- Slide of a covered linear axis. Datum: the axis's mounting face (z = 0), its centre plane and the slide's middle.
- Below: four guide blocks, tops at z = 40, centred at x ±65, y ±58, each with two M5 threads 32 apart across the travel.
- Drive: a 20 mm ball screw at z = 64. Its nut has a 36 mm body, 32 long, and four M6 holes on a 47 mm circle.
- Fixed channel: inner walls at y ±85, outer ±95, tops at z = 68; switches beside them reach z = 70.
- Fixed cover: sides at y ±81 down to z = 82, underside at z = 92 in the middle.
- Above: a plate at z = 102, with M6 screws at x ±16 and ±80, y ±88.5, and 5 mm dowels at x = 0.
- A screw head on either side, at x = 15, z = 75, trips the switches.
- Loads: 4.1 kN peak thrust, 160 N m roll.
- 24 a year.

The slide must carry a plate above a cover that never moves, so the load has to come out round the cover's edges. I mill it from a 6061 block, 200 long. With 24 a year and bores in several directions, a casting wouldn't save the machining.

The body fills the channel to y ±84 and stops at z = 80, 2 under the cover's edge. Two wings, 13 thick, rise to 102. They pass 3 over the walls and 1 beside the cover.

The nut's bore reaches z = 82, which would break through the top. A hump 50 wide raises it to 87 and leaves 5 mm of metal there, still 5 below the cover.

The guide screws sit in deep counterbores with 10 mm left under their heads, so short M5 screws do. Roll puts 160 / 0.116 = 1,380 N on each rail, spread over two blocks. M4 threads on both sides let the switch target go on either.

The model, in build123d:

```python
"""Y carriage."""

import math
from dataclasses import dataclass
from build123d import *

RIGHT = (1, 0, 0)
UP = (0, 0, 1)
BOTH = (-1, 1)
PITCH = {3: 0.5, 4: 0.7, 5: 0.8, 6: 1, 8: 1.25, 10: 1.5, 12: 1.75, 16: 2}
TAP_DRILL = {3: 2.5, 4: 3.3, 5: 4.2, 6: 5, 8: 6.8, 10: 8.5, 12: 10.2, 16: 14}
CLEARANCE = {3: 3.4, 4: 4.5, 5: 5.5, 6: 6.6, 8: 9, 10: 11, 12: 13.5}
COUNTERBORE = {3: 6.5, 4: 8, 5: 9.5, 6: 11, 8: 15, 10: 18, 12: 20}
LEAD_IN = 0.5


@dataclass(frozen=True)
class Servo:
    """A square-frame AC servo motor."""
    frame: float
    length: float
    pilot: float
    circle: float
    screw: int
    shaft: float
    shaft_l: float
    flange: float = 8
    power: float = 14  # its power socket; no other plug fits it


@dataclass(frozen=True)
class Guide:
    """A low profile rail with short blocks."""
    rail_w: float
    rail_h: float
    sink: float
    screw: int
    screw_l: int
    block_w: float
    block_l: float
    height: float
    holes: float
    grip: float
    block_screw_l: int
    pitch: float = 60


@dataclass(frozen=True)
class BallScrew:
    """A rolled ball screw with a DIN 69051 flange nut, and its bearings (bore, outside, width)."""
    d: float
    nut: float
    flange: float
    flats: float
    circle: float
    screw: int
    fixed: tuple
    floating: tuple
    end: float
    retainer: float
    clip: tuple
    flange_t: float = 10
    nut_l: float = 32


IDLE_BLOCK_T = 16
FIXED_BLOCK_T = 34
BUFFER_L = (10, 20)
END_PLATE_T = 15
DOWEL = 5
WING_GAP = 3  # a carriage's wings pass this far over the body's walls, clear of the limit switches
LOCK_NUT_T = 10
TARGET_X = 15
PAIR_PROUD, THREAD_PROUD = 0.5, 1.5  # the bearing pair stands out of its block, and the journal's thread out of the lock nut


@dataclass(frozen=True)
class Module:
    """A covered linear module: x runs from the idle end to the motor, z up from the mounting face."""
    name: str
    width: float
    height: float
    length: float
    stroke: float
    lead: float
    carriage: float
    gauge: float  # centre line to rail
    block_x: float
    wing_screws: tuple
    mount_x: tuple
    mount_y: float
    dowel_x: tuple
    servo: Servo
    guide: Guide
    drive: BallScrew
    floor: float = 10
    wall: float = 8
    side: float = 58
    wing: float = 10
    top: float = 84
    axis: float = 56
    hump: float = 74
    cover_t: float = 2.5
    slope: float = 4
    wing_screw: int = 5
    mount_screw: int = 6
    stool: float = 0
    switch_lead: float = 5  # from where a limit switch senses to the buffer

    half = property(lambda m: m.width / 2)
    inner = property(lambda m: m.half - m.wall)
    cover = property(lambda m: m.half - m.wing - 1)
    roof = property(lambda m: m.height - m.cover_t)
    belly = property(lambda m: m.floor + m.guide.height)
    near = property(lambda m: IDLE_BLOCK_T + BUFFER_L[0] + m.carriage / 2)
    far = property(lambda m: m.near + m.stroke)
    fixed_x = property(lambda m: m.far + m.carriage / 2 + BUFFER_L[1])
    bearing_end = property(lambda m: m.fixed_x + FIXED_BLOCK_T + PAIR_PROUD)
    thread_end = property(lambda m: m.bearing_end + LOCK_NUT_T + THREAD_PROUD)
    motor_x = property(lambda m: m.length + END_PLATE_T + m.stool)
    coupling_x = property(lambda m: m.motor_x - m.servo.shaft_l - 2)
    rail_x = property(lambda m: (IDLE_BLOCK_T + m.fixed_x) / 2)
    rail_l = property(lambda m: m.fixed_x - IDLE_BLOCK_T - 10)


SERVO_750 = Servo(80, 112, 70, 90, 6, 19, 35)
GUIDE_20 = Guide(20, 15.5, 8.5, 5, 16, 42, 50, 28, 32, 10, 16)
SCREW_20 = BallScrew(20, 36, 58, 44, 47, 6, (15, 32, 18), (15, 32, 9), 12, 43, (12, 23, 1.3))
Y = Module("Y", 190, 95, 836, 500, 10, 200, 58, 65, (-80, -16, 16, 80), (58, 228, 398, 568, 738), 28, (315, 485), SERVO_750, GUIDE_20, SCREW_20,
           floor=12, wall=10, side=68, wing=13, top=102, axis=64, hump=87, cover_t=3, slope=10, wing_screw=6, mount_screw=8)


def circle(pcd, count, z=0, start=0):
    turns = [math.radians(start + k * 360 / count) for k in range(count)]
    return [(pcd / 2 * math.cos(a), pcd / 2 * math.sin(a), z) for a in turns]


def about_screw(m, x, pcd):
    """Four holes round a module's screw axis."""
    return [(x, u, m.axis + v) for u, v, _ in circle(pcd, 4, start=45)]


def symmetric(half):
    return half + [(-p[0], *p[1:]) for p in reversed(half)]


def outline(points, plane=Plane.XY):
    """A closed sketch; a third number rounds that corner."""
    with BuildSketch(plane) as sketch:
        Polygon(*[p[:2] for p in points], align=None)
        for x, y, radius in (p for p in points if len(p) == 3):
            fillet(sketch.vertices().sort_by_distance((x, y, 0))[0], radius)
    return sketch.sketch


def prism(points, plane, depth, mode=Mode.ADD):
    extrude(outline(points, plane), depth, dir=plane.z_dir, mode=mode)


def faces_at(points, out):
    return Locations(*[Plane(p, z_dir=out).location for p in points])


def drilled(points, out, d, depth):
    """Holes into the face that looks along out."""
    with faces_at(points, out):
        Cylinder(d / 2, depth, align=(Align.CENTER, Align.CENTER, Align.MAX), mode=Mode.SUBTRACT)


def tapped(points, out, size, depth, through=False):
    drilled(points, out, size, depth)
    if not through:
        drilled(points, out, TAP_DRILL[size], depth + 2.5 * PITCH[size])


def screw_holes(points, out, size, depth, sink=0):
    drilled(points, out, CLEARANCE[size], depth)
    if sink:
        drilled(points, out, COUNTERBORE[size], sink)


def mouths(points, out, d, size):
    """Chamfers the mouths of holes."""
    with faces_at(points, out):
        Cone(d / 2, d / 2 + size, size, align=(Align.CENTER, Align.CENTER, Align.MAX), mode=Mode.SUBTRACT)


def seat(points, out, d, depth, blind=False):
    """A reamed or bored H7 hole with a lead-in."""
    drilled(points, out, d, depth)
    if blind:
        drilled(points, out, d - 0.2, depth + 1.5)
    mouths(points, out, d, LEAD_IN)


def block_screws(m, z):
    return [(i * m.block_x, j * m.gauge + k * m.guide.holes / 2, z) for i in BOTH for j in BOTH for k in BOTH]


def wing_holes(m, xs, z):
    return [(x, s * (m.half - m.wing / 2), z) for x in xs for s in BOTH]


m = Y

end, arm = m.carriage / 2, m.side + 12
section = [(m.inner - 1, m.belly), (m.inner - 1, m.side + WING_GAP), (m.half, m.side + WING_GAP), (m.half, m.top), (m.half - m.wing, m.top), (m.half - m.wing, arm), (25, arm), (25, m.hump)]
with BuildPart() as part:
    prism(symmetric(section), Plane.YZ.offset(-end), m.carriage)
    drilled([(end, 0, m.axis)], RIGHT, m.drive.d + 2, m.carriage)
    seat([(end, 0, m.axis)], RIGHT, m.drive.nut, m.drive.nut_l + 2)
    tapped(about_screw(m, end, m.drive.circle), RIGHT, m.drive.screw, 12)
    screw_holes(block_screws(m, m.hump), UP, m.guide.screw, m.hump - m.belly, m.hump - m.belly - m.guide.grip)
    tapped(wing_holes(m, m.wing_screws, m.top), UP, m.wing_screw, 13)
    seat(wing_holes(m, [0], m.top), UP, DOWEL, 8, blind=True)
    for s in BOTH:
        tapped([(TARGET_X, s * m.half, m.side + 7)], (0, s, 0), 4, 10)

result = part.part
```
